An oil tank 101.6 mm across drops into this part from above, is heated by it to 120 °C, and must lift out again by hand. Heights count from its lower edge. It hangs from a deck by four M4 screws through insulating spacers 9 mm across, which sit 1 mm deep in its top, 172 mm up, at 57.5 mm radius and at 14° and 42° to each side of the pump side. Two heating mats, 313 mm long and 85 and 45 mm high, wrap round a 115 mm diameter. Opposite the pump side, 57 mm from the axis and 60 mm up, an M6 bolt with a hand knob runs crosswise. A cut-out with M3 screws 24 mm apart and an M4 probe need flat contact. So does the ring terminal of an M4 earth screw, since the mats run on 230 V. On the pump side nothing may pass 66 mm radius. 200 a year.

Even a small air gap holds heat back, yet the tank must slide freely. So the bore is 102.2 mm and a 4.76 mm slit runs down the whole length; the bolt draws the wall on to the tank. Closing 0.6 mm in diameter takes about 700 N, counting the 6.4 mm wall and its two thicker bands, which a hand knob on M6 still gives. The bending stress stays near 55 MPa, so the jacket springs open again.

Aluminium spreads the mats' heat. I turn it from tube, then mill and slit it. All four hangers sit on the closed side, which leaves the slit side free to move.

A 126 mm band at the top gives the hangers their metal, and a second one, 50 to 70 mm up, is notched into two lugs for the bolt. The mats fit on the plain 115 mm lengths above and below that band. Beside the slit, a milled flat seats the cut-out, the probe and, at the top band, the earth terminal.

CAD program (build123d, mm):

```python
"""Jacket."""

import math
from dataclasses import dataclass
from build123d import *

DOWN = (0, 0, -1)
TO_REAR = (1, 0, 0)
TO_FRONT = (-1, 0, 0)
TO_NEAR = (0, -1, 0)
SIDES = (-1, 1)
ON, UNDER = (Align.CENTER, Align.CENTER, Align.MIN), (Align.CENTER, Align.CENTER, Align.MAX)
PITCH = {2.5: 0.45, 3: 0.5, 4: 0.7, 5: 0.8, 6: 1, 8: 1.25}
CLEARANCE = {2.5: 2.9, 3: 3.4, 4: 4.5, 5: 5.5, 6: 6.6, 8: 9}
POINT = math.tan(math.radians(20))  # height of a 140 degree drill point, for each mm of radius
LEAD_IN = 0.5  # chamfer at the mouth of every reamed or bored hole


@dataclass(frozen=True)
class Holes:
    """Like holes: their mouths, the way they go in, and their size."""
    name: str
    spots: list
    into: tuple
    d: float
    depth: float
    kind: str = "drilled"  # or tapped, reamed, bored, flat
    blind: bool = False
    sink: tuple = (0, 0)  # counterbore, diameter and depth
    pitch: float = 0
    run_on: float = 0  # how much further the first drill goes
    cone: float = 0  # diameter of a 90 degree countersink

    @property
    def pilot(self):
        return {"tapped": round(self.d - self.pitch + 0.01, 1), "reamed": round(self.d - 0.2, 1)}.get(self.kind, self.d)


def clear(name, spots, into, m, depth, sink=(0, 0)):
    return Holes(name, spots, into, CLEARANCE[m], depth, sink=sink)


def tapped(name, spots, into, m, depth, blind=True, pitch=None, run_on=None, sink=(0, 0)):
    pitch = pitch or PITCH[m]
    return Holes(name, spots, into, m, depth, "tapped", blind, sink, pitch, run_on or 3 * pitch)


def mouths(holes, down=0):
    """A place in each hole, with z pointing out of it."""
    return [Location(Plane(Vector(spot) + Vector(holes.into) * down, z_dir=-Vector(holes.into))) for spot in holes.spots]


def drill(*groups):
    """Cuts these holes in the part that is being built."""
    for holes in groups:
        with Locations(*mouths(holes)):
            Cylinder(holes.d / 2, holes.depth, align=UNDER, mode=Mode.SUBTRACT)
            if holes.sink[1]:
                Cylinder(holes.sink[0] / 2, holes.sink[1], align=UNDER, mode=Mode.SUBTRACT)
            if holes.cone:
                Cone(holes.d / 2, holes.cone / 2, (holes.cone - holes.d) / 2, align=UNDER, mode=Mode.SUBTRACT)
            if holes.kind in ("reamed", "bored"):
                Cone(holes.d / 2, holes.d / 2 + LEAD_IN, LEAD_IN, align=UNDER, mode=Mode.SUBTRACT)
        if holes.blind and holes.kind not in ("bored", "flat"):
            radius = holes.pilot / 2
            with Locations(*mouths(holes, holes.depth + holes.run_on)):
                Cone(0, radius, radius * POINT, align=UNDER, mode=Mode.SUBTRACT)
                if holes.run_on:
                    Cylinder(radius, holes.run_on, align=ON, mode=Mode.SUBTRACT)


def rect(u0, u1, v0, v1, radius=0):
    return [(u0, v0, radius), (u1, v0, radius), (u1, v1, radius), (u0, v1, radius)]


def outline(corners):
    """The face within these corners."""
    if sum(a[0] * b[1] - a[1] * b[0] for a, b in zip(corners, corners[1:] + corners[:1])) < 0:
        corners = corners[::-1]
    with BuildSketch() as shape:
        Polygon(*[corner[:2] for corner in corners], align=None)
        for u, v, *radius in corners:
            if any(radius):
                fillet(shape.vertices().sort_by_distance((u, v, 0))[0], radius[0])
    return shape.sketch


def lathe_section(outside, inside=None):
    """Half the section of a turned piece, from its outside and its bore as (radius, z), both rising."""
    inside = inside or [(0, outside[0][1]), (0, outside[-1][1])]
    return Plane.XZ * outline(outside + inside[::-1])


PLATE = 7.94
FLOOR_TOP, DECK_TOP = 243, 478
DECK_BOTTOM = DECK_TOP - PLATE
VALVE_Z = 266
CLAMP_Y, CLAMP_Z = 57, 350  # the knob that clamps the tank
BLOCK_LOW = -16
SPACER_H, SPACER_SEAT = VALVE_Z + BLOCK_LOW - FLOOR_TOP, (9, 1)  # recess for a spacer, diameter and depth; here only the spacers' lower ends sit in recesses
SPACER_L = SPACER_H + 2 * SPACER_SEAT[1]
CUTOUT_PITCH = 24
TANK_D = 101.6
JACKET_Z, JACKET_D, JACKET_BORE, JACKET_SLIT, BAND_D, BAND_H, CLAMP_BAND_H = 290, 115, TANK_D + 0.6, 4.76, 126, 14, 20
JACKET_L, CLAMP_UP = DECK_BOTTOM - SPACER_L + SPACER_SEAT[1] - JACKET_Z, CLAMP_Z - JACKET_Z
CLAMP_BAND = [CLAMP_UP + s * CLAMP_BAND_H / 2 for s in SIDES]
JACKET = [(JACKET_D / 2 - 0.8, 0), (JACKET_D / 2, 0.8), (JACKET_D / 2, CLAMP_BAND[0]), *[(BAND_D / 2, z) for z in CLAMP_BAND], (JACKET_D / 2, CLAMP_BAND[1]),
          (JACKET_D / 2, JACKET_L - BAND_H), (BAND_D / 2, JACKET_L - BAND_H), (BAND_D / 2, JACKET_L - 0.3), (BAND_D / 2 - 0.3, JACKET_L)]
JACKET_INSIDE = [(JACKET_BORE / 2, 0), (JACKET_BORE / 2, JACKET_L - 2), (JACKET_BORE / 2 + 0.8, JACKET_L)]
CLAMP_M = 6
CLAMP_SEAT = 15
NOTCH_FLOOR, CLAMP_LUG = CLAMP_Y - 5.3, CLAMP_SEAT - JACKET_SLIT / 2
CLAMP_NOTCHES = [rect(s * CLAMP_SEAT, s * BAND_D / 3, CLAMP_BAND[0] - 0.5, CLAMP_BAND[1] + 0.5, 3.5) for s in SIDES]
CLAMP_THREAD = tapped("clamp bolt", [(CLAMP_SEAT, CLAMP_Y, CLAMP_UP)], TO_FRONT, CLAMP_M, CLAMP_LUG, blind=False)  # the bolt is locked in the rear lug; only the knob turns
CLAMP_HOLES = [clear("clamp bolt", [(-CLAMP_SEAT, CLAMP_Y, CLAMP_UP)], TO_REAR, CLAMP_M, CLAMP_LUG), CLAMP_THREAD]
HANGER_R, HANGER_PITCH = 57.5, 28
HANGERS = [(round(HANGER_R * math.sin(turn), 2), round(-HANGER_R * math.cos(turn), 2)) for turn in (math.radians(k * HANGER_PITCH) for k in (-1.5, -0.5, 0.5, 1.5))]
JACKET_HANGERS = tapped("hangers", [(x, y, JACKET_L) for x, y in HANGERS], DOWN, 4, 8.5, sink=SPACER_SEAT)
JACKET_FLAT, FLAT_TURN, FLAT_FROM = 56.6, 20, CLAMP_BAND[1] + 1  # beside the slit and between the mats' ends, for the cut-out and the probe that holds the wall to 130 C
TANK_CUTOUT_Z, TANK_PROBE_Z, TANK_EARTH = 120, 93, (20, 165)
FLAT_HOLES = [tapped("cut-out", [(0, JACKET_FLAT, TANK_CUTOUT_Z + s * CUTOUT_PITCH / 2) for s in SIDES], TO_NEAR, 3, 6, blind=False),
              tapped("probe", [(0, JACKET_FLAT, TANK_PROBE_Z)], TO_NEAR, 4, 6, blind=False),
              tapped("earth", [(TANK_EARTH[0], JACKET_FLAT, TANK_EARTH[1])], TO_NEAR, 4, 6, run_on=1.4)]
TOWARD_FAR = (Align.CENTER, Align.MIN, Align.MIN)
TO_FLAT = Rot(0, 0, -FLAT_TURN)

with BuildPart() as jacket:
    revolve(lathe_section(JACKET, JACKET_INSIDE), Axis.Z)
    with Locations(TO_FLAT):
        with Locations((0, JACKET_FLAT, FLAT_FROM)):
            Box(BAND_D, BAND_D, JACKET_L, align=TOWARD_FAR, mode=Mode.SUBTRACT)
        drill(*FLAT_HOLES)
    for notch in CLAMP_NOTCHES:
        extrude(Plane.XZ.offset(-NOTCH_FLOOR) * outline(notch), -BAND_D, mode=Mode.SUBTRACT)
    Box(JACKET_SLIT, BAND_D, JACKET_L, align=TOWARD_FAR, mode=Mode.SUBTRACT)
    drill(JACKET_HANGERS, *CLAMP_HOLES)

result = jacket.part
```
